Cover for a 24 V control board on the inside of a cabinet door. It keeps fingers and stray wire ends off the electronics when the door is open. Indoor use, 600 a year. Positions are from the cover's centre, y up; heights are from the door.

- Four M4 studs on the door at x ±92, y ±130, with their nuts reached from the front.
- The board is 144 mm wide and runs from y −156 to 124, at heights of 8.5 to 10.1 mm.
- At least 80 mm free above the board for its components.
- Terminal strips on the board's lower end begin at y −141 and run downward. Above the board they are 7 mm high at the screws and 12 mm at the ribs between them. They must stay accessible with the cover on.
- The material must insulate and be self-extinguishing.

The cover is a deep box with a cut-out for the board and four recessed fixings. Moulding gives all of that in one insulating piece, and ABS of grade V0 is self-extinguishing.

It measures 202 × 278 mm at the rim and 95 mm high. Less a 2.5 mm top and the board at 10.1 mm, that leaves 82 mm for components. The lower wall stands at y −139, 2 mm short of the terminal strips, so wires can be changed with the cover in place.

The board leaves through a mouth 148 mm wide at the rim and 12 mm high. At the board's height there is about 0.7 mm on each side. The mouth is open to the rim and its sides taper, so a wedge on the core forms it without a slide.

The mouth ends 2 mm above the board, so a wire end pushed too far past a screw meets the wall. A mouth 26 mm high would leave 16 mm above the board. The strips' ribs would keep a finger out, but behind each screw 9 mm would stay open, and the wire end would reach the electronics. The width at the rim allows for the taper, 1.5 mm on each side: from 146 mm, the sides would cut 0.3 mm into the board's edges.

The corners are notched by 21 mm, with an ear in each. That puts every nut outside the box, 12 mm from the walls, where a socket reaches it. All walls are 2.5 mm thick with 1.5° of draft, for release from so deep a core.

The model, in CadQuery:

```python
"""Control cover."""

from math import radians, tan
import cadquery as cq

CONTROL_SIZE = (202, 278)
CONTROL_H = 95
CONTROL_NOTCH = 21
CONTROL_WALL, CONTROL_DRAFT, CONTROL_MOUTH = 2.5, 1.5, (148, 12)  # the mouth ends 2 above the board
CONTROL_PITCH = (CONTROL_SIZE[0] - 18, CONTROL_SIZE[1] - 18)


def control_plan(wall, z):
    """The control cover's outline at a height, notched at the corners for its nuts."""
    inset = wall + z * tan(radians(CONTROL_DRAFT))
    x, y = CONTROL_SIZE[0] / 2 - inset, CONTROL_SIZE[1] / 2 - inset
    notch_x, notch_y = x - CONTROL_NOTCH, y - CONTROL_NOTCH
    outer, inner = 8 - inset, 11 + inset
    # the ends of the three arcs at one corner
    corner = [
        (x, notch_y - outer), (x - outer, notch_y),
        (notch_x + inner, notch_y), (notch_x, notch_y + inner),
        (notch_x, y - outer), (notch_x - outer, y),
    ]
    points = [(i * a, j * b) for i, j in ((1, 1), (-1, 1), (-1, -1), (1, -1)) for a, b in corner[::i * j]]
    plan = cq.Workplane("XY", origin=(0, 0, z)).moveTo(*points[-1])
    for start, end in zip(points[::2], points[1::2]):
        plan = plan.lineTo(*start).tangentArcPoint(end, relative=False)
    return plan.close().val()


def control_block(wall, height, radius):
    """The drafted block between two outlines, rounded around its top."""
    block = cq.Solid.makeLoft([control_plan(wall, 0), control_plan(wall, height)], True)
    return cq.Workplane(obj=block).faces(">Z").edges().fillet(radius)


def control_mouth():
    wide, high = CONTROL_MOUTH
    return (
        cq.Workplane("XZ", origin=(0, -CONTROL_SIZE[1] / 2, 0))
        .polyline([(-wide / 2, 0), (wide / 2, 0), (wide / 2 - 1.5, high), (1.5 - wide / 2, high)])
        .close()
        .extrude(2 * CONTROL_WALL, both=True)
    )


def control_room():
    """The inside of the control cover, with the mouth for the board."""
    return control_block(CONTROL_WALL, CONTROL_H - CONTROL_WALL, 4.5 - CONTROL_WALL).union(control_mouth())


pad = (
    cq.Workplane("XY")
    .placeSketch(cq.Sketch().rect(24, 24).vertices().fillet(5))
    .extrude(CONTROL_WALL, taper=CONTROL_DRAFT)
    .val()
)
pads = (
    cq.Workplane("XY")
    .rarray(CONTROL_SIZE[0] - 26, CONTROL_SIZE[1] - 26, 2, 2)
    .eachpoint(lambda loc: pad.moved(loc))
)
holes = cq.Workplane("XY").rarray(*CONTROL_PITCH, 2, 2).circle(5 / 2).extrude(CONTROL_WALL)

cover = control_block(0, CONTROL_H, 4.5).union(pads).cut(control_room()).cut(holes)

result = cover
```
